This part closes a hollow quadcopter arm from below and gives it a foot. Measure x from the arm's hinge, y toward the motor's side, z up from the arm's underside. The ABS arm is open below, 8 mm wide inside (6.2 inboard of x 22, widening to 8 by x 30) and centred on y 5.8, and ends in a round pod of 9.5 mm inner radius about the motor at x 81. Inboard of x 21 its underside steps up by 3.7 mm; the arm's own shell takes over inside x 11. Bosses 3.2 mm across with 1.15 mm pilot holes end 2.4 mm above the local underside, at x 20.4, 32 and 71.5, and at two places 6.7 mm from the motor's axis, 60° to either side of the arm's line. Motor leads run above z 5. The floor is at z -10.5, and in a fall the foot may take 290 N straight up. Annual quantity: 100,000.

Cover and foot are one ABS injection moulding, which saves a joint where the landing load enters.

The skin is 1.0 mm thick and sits inside the arm's walls with 0.1 mm of play. It follows the step up to the neck by a skew ramp. Five counterbored holes take 1.4 mm screws from below, with 1.1 mm of plastic under each head.

The foot is square, 6.6 mm at the root and 4.6 mm at the tip, 10.5 mm long, and turned so that a corner leads in flight. It is cored from above to leave a 1.1 mm sole, since a solid foot would sink and cool slowly. At the core's end the section is about 14 mm²: 290 / 14 = 21 MPa in compression, which ABS can take.

The foot goes on inside as a collar up to z 5, just under the leads. Ribs tie it to the three outer screws, so the load reaches the arm and doesn't bend the thin skin. A shallow blister lies along the middle.

The model, in CadQuery:

```python
"""Rear left arm cover."""

import math
import cadquery as cq

WALL = 1.1  # the foot's sole
DRAFT = 1.0
PLAY = 0.1  # between mouldings that meet
CLEAR_D = 1.7
SINK_D = 2.95
SINK_DEPTH = 1.3
BOSS_D, CUP_D, WEB = 3.2, 5.1, 1.1
REAR_Z = 10.5
KNUCKLE_Z0 = 3.7
ARM_L, ARM_OFFSET, ARM_W, ARM_H, ARM_WALL, NECK_L = 81, 5.8, 10, 12.6, 1.0, 11
LEADING, TRAILING = -ARM_OFFSET - ARM_W / 2, -ARM_OFFSET + ARM_W / 2
MOTOR_AT = (ARM_L, -ARM_OFFSET)
RAMP_X, RAMP_RUN, RAMP_SKEW = 21, 2.9, 31
POD_R, POD_H, POD_DRAFT = 10.5, 9.1, 2.5
LEG_OUT = 0.6
LEG_ROOT = 6.6
FOOT_TIP = 4.6
LEG_TURN = -15
BLISTER = (36.5, 57.5, 5, 1)  # from, to, width, height
POD_SCREW_R, COVER_X, COVER_SCREWS = 6.7, 11.2, (20.4, 32, 71.5)  # the first screw's pocket shows in the ramp
NECK_WALL, NECK_END, LEG_COLLAR = 1.9, (22, 30), 5  # the neck's walls are thicker, and the leg goes on inside the pod
SIDES = (1, -1)


def tan(degrees):
    return math.tan(math.radians(degrees))


def polar(r, degrees, about=(0, 0)):
    return about[0] + r * math.cos(math.radians(degrees)), about[1] + r * math.sin(math.radians(degrees))


def span(x0, x1, y0, y1):
    return [(x0, y0), (x1, y0), (x1, y1), (x0, y1)]


def centred(w, h, x=0, y=0):
    return span(x - w / 2, x + w / 2, y - h / 2, y + h / 2)


def outline(corners, z, r=0, grow=0):
    """A wire through corners (x, y) at height z, grown all round."""
    points = [cq.Vector(x, y, z) for x, y in corners]
    before, after = points[-1:] + points[:-1], points[1:] + points[:1]
    sense = math.copysign(1, sum(p.cross(q).z for p, q in zip(points, after)))
    grown = []
    for p, last, following in zip(points, before, after):
        a, b = (p - last).normalized(), (following - p).normalized()
        grown.append(p + cq.Vector(a.y + b.y, -a.x - b.x, 0) * (sense * grow / (1 + a.dot(b))))
    wire = cq.Wire.makePolygon(grown, close=True)
    return wire.fillet2D(r + grow, wire.Vertices()) if r else wire


def block(corners, start, end, r=0, grow=0, draft=DRAFT, to=None):
    """An outline drawn out from start to end, narrowing by the draft, or running into the outline `to`."""
    near = outline(corners, start, r, grow)
    far = outline(to, end, r, grow) if to else outline(corners, end, r, grow - abs(end - start) * tan(draft))
    return cq.Solid.makeLoft([near, far], True)


def pin(place, d, start, end, draft=0.6):
    """A round boss or hole, of diameter d at the start and narrower at the end."""
    length = end - start
    return cq.Solid.makeCone(d / 2, d / 2 - length * tan(draft), length, cq.Vector(*place, start))


POD_SCREWS = [polar(POD_SCREW_R, a, MOTOR_AT) for a in (60, -60)]
ARM_SCREWS = [*[((x, -ARM_OFFSET), KNUCKLE_Z0 if x < RAMP_X else 0) for x in COVER_SCREWS], *[(at, 0) for at in POD_SCREWS]]  # place, height of the cover there
LEG_PLACE = cq.Location((ARM_L + LEG_OUT, -ARM_OFFSET, 0), (0, 0, 1), LEG_TURN)


def under_neck(rise):
    """What lies under the neck and its skew ramp."""
    skew = cq.Plane((RAMP_X, -ARM_OFFSET, 0), (*polar(1, -RAMP_SKEW), 0), (*polar(1, -RAMP_SKEW - 90), 0))
    shift = rise * math.tan(math.atan2(KNUCKLE_Z0, RAMP_RUN) / 2)
    return (
        cq.Workplane(skew)
        .polyline([
            (-60, -50), (90, -50), (90, rise), (RAMP_RUN + shift, rise),
            (shift, KNUCKLE_Z0 + rise), (-60, KNUCKLE_Z0 + rise),
        ])
        .close()
        .extrude(75, both=True)
    )


# the room in the arm and its motor pod, up to one wall above the floor
inset = ARM_WALL + PLAY
half = ARM_W / 2 - inset
top = half - POD_H * tan(DRAFT)
cover = (
    cq.Workplane("YZ", origin=(COVER_X, -ARM_OFFSET, 0))
    .polyline([(-half, 0), (half, 0), (top, POD_H), (-top, POD_H)])
    .close()
    .extrude(ARM_L - COVER_X)
    .union(pin(MOTOR_AT, 2 * (POD_R - inset), 0, POD_H, POD_DRAFT))
    .intersect(under_neck(ARM_WALL))
)

# both walls of the neck thicken inward
(full, thin), near, far = NECK_END, TRAILING - NECK_WALL, LEADING + NECK_WALL
trailing_wall = [(1.5, near), (full, near), (thin, TRAILING - 0.8), (thin, TRAILING), (1.5, TRAILING)]
leading_wall = [(0.5, -5.4), (NECK_L + 2, far), (full, far), (thin, LEADING + 0.8), (thin, LEADING), (0.5, LEADING)]
for wall in (trailing_wall, leading_wall):
    cover = cover.cut(block(wall, ARM_H, 0, grow=PLAY, draft=0.5))

# the leg's collar and its ribs to the three screws round it
root = centred(LEG_ROOT, LEG_ROOT)
cover = cover.union(block(root, ARM_WALL / 2, LEG_COLLAR, r=1.2).moved(LEG_PLACE))
for side, (x, y) in zip(SIDES, POD_SCREWS):
    rib = [side * (BOSS_D / 2 + d) - ARM_OFFSET for d in (0.3, 0.3 + ARM_WALL)]
    rib_top = span(COVER_SCREWS[2], ARM_L - 1.9, rib[0] + side * 0.08, rib[1] - side * 0.08)
    cover = cover.union(block(span(COVER_SCREWS[2] - 7, ARM_L - 1.8, *rib), ARM_WALL / 2, LEG_COLLAR, to=rib_top))
    cover = cover.union(block(span(ARM_L - 1, x + 1, y, side * 2.6 - ARM_OFFSET), ARM_WALL / 2, SINK_DEPTH + WEB))

# counterbored screw holes from below; the boss ends one web above the seat
for place, z in ARM_SCREWS:
    seat = z + SINK_DEPTH
    cover = (
        cover.union(pin(place, CUP_D + 2 * z * tan(0.6), ARM_WALL / 2, seat + WEB))
        .cut(pin(place, SINK_D + 2 * seat * tan(0.6), 0, seat))
        .cut(cq.Solid.makeCylinder(CLEAR_D / 2, WEB, cq.Vector(*place, seat)))
    )
cover = cover.cut(under_neck(0))

x0, x1, w, h = BLISTER
middle = ((x0 + x1) / 2, -ARM_OFFSET)
cover = cover.union(block(centred(x1 - x0, w, *middle), 0, -h, r=1.2, to=centred(x1 - x0 - 3, w - 1, *middle)))
cover = cover.cut(block(centred(x1 - x0 - 3, w - 2, *middle), ARM_WALL, ARM_WALL - h, r=0.6, draft=10))

# the hollow leg; the stub foot reaches the floor at z -10.5
depth = REAR_Z - WALL
end = LEG_ROOT + (FOOT_TIP - LEG_ROOT) * depth / REAR_Z - 2 * ARM_WALL
bore = centred(*[LEG_ROOT - 2 * ARM_WALL - 0.1] * 2)
cover = (
    cover.union(block(root, 0, -REAR_Z, r=1.2, to=centred(FOOT_TIP, FOOT_TIP)).moved(LEG_PLACE))
    .cut(block(bore, ARM_WALL, -depth, r=0.5, to=centred(end, end)).moved(LEG_PLACE))
    .cut(block(bore, ARM_WALL, LEG_COLLAR, r=0.5, draft=-0.6).moved(LEG_PLACE))
)

# the left cover is the mirror image of the right one
result = cover.mirror("XZ")
```
